- Supports the sheet steel tread of a broad step, used by people who change press tools.
- Datum: the inner face of the left side rail, level with the rail's top.
- The side rails are 40 mm square steel tubes, 1,050 mm apart.
- The tread, 3 mm thick and about 280 mm deep, lies on the rails at the datum's level. Two supports share each tread.
- Load: 1,500 N. One support must bear it alone, at mid-span.
- The steps are moved by hand, so mass matters.
- Welded and painted, indoors.
- Needed: 1,200 a year.

A person stepping on the middle loads one support with 1,500 N × 1,050 / 4 = 394 N·m. Square tube of 40 × 40 × 3 mm, with its rounded corners, has a section modulus of 4,660 mm³, so it sees 84 MPa and sags by 1.8 mm. S235 bears that 2.8 times over, and solid bar would only add mass to steps that are moved by hand.

The 40 mm height equals the side rails'. Set level with them, the tube touches the tread along its whole length and can be welded to the rail all round.

Both ends are cut square at 1,050 mm, to fit between the rails. With 1,200 a year, a piece that needs one saw setting and no drilling is worth having.

CAD program (build123d, mm):

```python
"""Step bearer. It runs along z from the left rail's inner face, with y up; the origin is in the middle of the tube, 20 mm below the datum."""

import math
from collections import namedtuple
from functools import cache
from build123d import *

PITCH = {3: 0.5, 4: 0.7, 5: 0.8, 6: 1, 8: 1.25, 10: 1.5, 12: 1.75, 16: 2, 20: 2.5}
TAP_DRILL = {3: 2.5, 4: 3.3, 5: 4.2, 6: 5, 8: 6.8, 10: 8.5, 12: 10.2, 16: 14, 20: 17.5}
CLEARANCE = {3: 3.4, 4: 4.5, 5: 5.5, 6: 6.6, 8: 9, 10: 11, 12: 13.5, 16: 17.5, 20: 22}
COUNTERBORE = {5: 10, 6: 11, 8: 15, 10: 18, 12: 20, 16: 26, 20: 36}


def oblong(x0, y0, x1, y1, r=0):
    return [(x0, y0, r), (x1, y0, r), (x1, y1, r), (x0, y1, r)]


def outline(points, plane=Plane.XY, lofted=False):
    """The face inside corners (x, y) or rounded corners (x, y, radius); a loft's corners are cubic curves."""
    if sum(a[0] * b[1] - a[1] * b[0] for a, b in zip(points, [*points[1:], points[0]])) < 0:
        points = points[::-1]
    corners, edges = [], []
    for before, p, after in zip([points[-1], *points], points, [*points[1:], points[0]]):
        at = Vector(p[0], p[1])
        if len(p) < 3 or not p[2]:
            corners.append([at])
            continue
        a, b = ((Vector(q[0], q[1]) - at).normalized() for q in (before, after))
        half = math.acos(a.dot(b)) / 2
        run = p[2] / math.tan(half)
        pull = run - 4 / 3 * p[2] * math.tan((math.pi / 2 - half) / 2)
        between = [at + a * pull, at + b * pull] if lofted else [at + (a + b).normalized() * (p[2] / math.sin(half) - p[2])]
        corners.append([at + a * run, *between, at + b * run])
    for corner, following in zip(corners, [*corners[1:], corners[0]]):
        if len(corner) > 1:
            edges.append((Edge.make_bezier if lofted else Edge.make_three_point_arc)(*corner))
        if (corner[-1] - following[0]).length > 1e-5:
            edges.append(Edge.make_line(corner[-1], following[0]))
    return plane * Face(Wire(edges))


def section(profile):
    """The half section (radius, z) of a round piece."""
    return outline(profile, Plane.XZ)


def drill_depth(holes):
    """How deep the full diameter of the drill goes."""
    return holes.depth + (3 * PITCH[holes.d] if holes.kind == "tap" else 0)


def ream_drill(d):
    return d - (0.2 if d < 13 else 0.5)


def drill(patterns):
    """Puts hole patterns into the part that is being built."""
    room = []
    for holes in patterns:
        r, deep = (CLEARANCE[holes.d] if holes.kind == "clear" else holes.d) / 2, drill_depth(holes)
        mouth = [(0, -holes.sink - 1), (COUNTERBORE[holes.d] / 2, -holes.sink - 1), (COUNTERBORE[holes.d] / 2, 0), (r, 0)] if holes.sink else [(0, -1), (r, -1)]
        core = TAP_DRILL[holes.d] / 2 if holes.kind == "tap" else 0
        end = [(r, holes.depth), (core, holes.depth), (core, deep), (0, deep + 0.6 * core)] if core else [(r, deep + 1), (0, deep + 1)]
        if holes.kind == "ream blind":
            core = ream_drill(holes.d) / 2
            end = [(r, deep), (core, deep), (0, deep + 0.6 * core)]
        tool = Solid.revolve(section(mouth + end), 360, Axis.Z)
        room += [Plane(spot, z_dir=holes.way) * tool for spot in holes.spots]
    add(room, clean=False, mode=Mode.SUBTRACT)


Sawn = namedtuple("Sawn", "wide high wall length holes slope", defaults=[(), None])


def sawn(sizes):
    """Adds a length of box section, or of flat bar if it has no wall."""
    x, y, wall = sizes.wide / 2, sizes.high / 2, sizes.wall
    length = sizes.length + (sizes.wide if sizes.slope else 0)
    extrude(outline(oblong(-x, -y, x, y, 2 * wall)), length)
    if wall:
        extrude(outline(oblong(wall - x, wall - y, x - wall, y - wall, wall)), length, mode=Mode.SUBTRACT)
    if sizes.slope:
        split(bisect_by=Plane((0, 0, sizes.length), z_dir=(-sizes.slope[0], -sizes.slope[1], 1)), keep=Keep.BOTTOM)
    if sizes.holes:
        drill(sizes.holes)


STEP_WIDE = 1130
STEP_RISE = 220
STEP_TUBE = 40
STEP_POST = Sawn(STEP_TUBE, STEP_TUBE, 3, STEP_RISE - STEP_TUBE)
STEP_BEARER = STEP_POST._replace(length=STEP_WIDE - 2 * STEP_TUBE)  # two under each tread


@cache
def make_step_bearer():
    with BuildPart() as part:
        sawn(STEP_BEARER)
    return part.part


result = make_step_bearer()
```
